At the undriven end of a linear axis an AT10 toothed belt, 45 mm wide, turns back on itself, with its two runs parallel and their pitch lines 50.9 mm apart. The pulley that turns it runs in two ball bearings of 25 mm bore and 12 mm width, whose inner faces lie 26 mm either side of the belt's centre; a guide ring of 31 mm bore and 2.5 mm length sits on each side, starting 23 mm from that centre, and the covers leave 79.6 mm overall for the hubs. The belt pulls with up to 4,200 N at up to 2,000 rpm in both directions, indoors in light dust; the maker has no gear-cutting machine, and 400 are needed a year.

A pitch line 50.9 mm across means 16 teeth at 10 mm pitch. The shop can't cut them, so the pulley is sawn and turned from bought 6061 toothed bar, then brushed in the lathe to take the burrs off the teeth. It isn't tumbled, as that would wear and nick the bearing seats, which are only 0.01 mm larger than the bearings' bore. The tooth tips have 1.2 mm radii, which let the belt run in smoothly.

The toothed part is 46 mm wide, 1 mm more than the belt. On each side follow a 31.05 mm collar, on which the guide ring presses, and a 25.01 mm hub for the bearing. The collar's end is the bearing's shoulder.

Pulley and hubs are one solid piece, 76 mm long, with no separate axle to fit or to work loose. Each hub carries 2,100 N at 6 mm from its shoulder, which is about 8 MPa of bending, so aluminium is strong enough.

The part in CadQuery (millimetres):

```python
"""Return pulley."""

from math import radians, tan
import cadquery as cq

TEETH = 16
TOOTH_H = 2.5
TOOTH_TIP = 5
FLANK = 25
TOOTH_ROOT = TOOTH_TIP + 2 * TOOTH_H * tan(radians(FLANK))
PULLEY_D, PULLEY_W, TIP_R, ROOT_R = 49.07, 46, 1.2, 0.4
FLANGE_BORE = 31
COLLAR_D, COLLAR_L = FLANGE_BORE + 0.05, 3  # The flange is pressed on it, and the bearing lies against it
BEARING_BORE = 25
BEARING_W = 12
BEARING_Y = PULLEY_W / 2 + COLLAR_L
HUB_D, HUB_END = BEARING_BORE + 0.01, BEARING_Y + BEARING_W


def pulley_bar():
    """AT10 pulley bar without backlash: the belt's teeth fill its spaces and seat on their floors."""
    flare = TOOTH_ROOT - TOOTH_TIP / 2
    mid_r = (PULLEY_D - TOOTH_H) / 2  # Between the floor corners and the tip corners
    space = (
        cq.Workplane("XY")
        .polyline([(0, -TOOTH_TIP / 2), (2 * TOOTH_H, -flare), (2 * TOOTH_H, flare), (0, TOOTH_TIP / 2)])
        .close()
        .extrude(PULLEY_W, both=True)
        .val()
    )
    spaces = (
        cq.Workplane("XY")
        .polarArray(PULLEY_D / 2 - TOOTH_H, 0, 360, TEETH)
        .eachpoint(lambda loc: space.moved(loc))
    )
    return (
        cq.Workplane("XY")
        .circle(PULLEY_D / 2)
        .extrude(PULLEY_W / 2, both=True)
        .cut(spaces)
        .edges("|Z")
        .filter(lambda e: e.Center().Length < mid_r)
        .fillet(ROOT_R)
        .edges("|Z")
        .filter(lambda e: e.Center().Length > mid_r)
        .fillet(TIP_R)
    )


result = (
    pulley_bar()
    .union(cq.Workplane("XY").cylinder(2 * BEARING_Y, COLLAR_D / 2))
    .union(cq.Workplane("XY").cylinder(2 * HUB_END, HUB_D / 2))
    .faces("<Z or >Z")
    .edges()
    .chamfer(0.5)
)
```
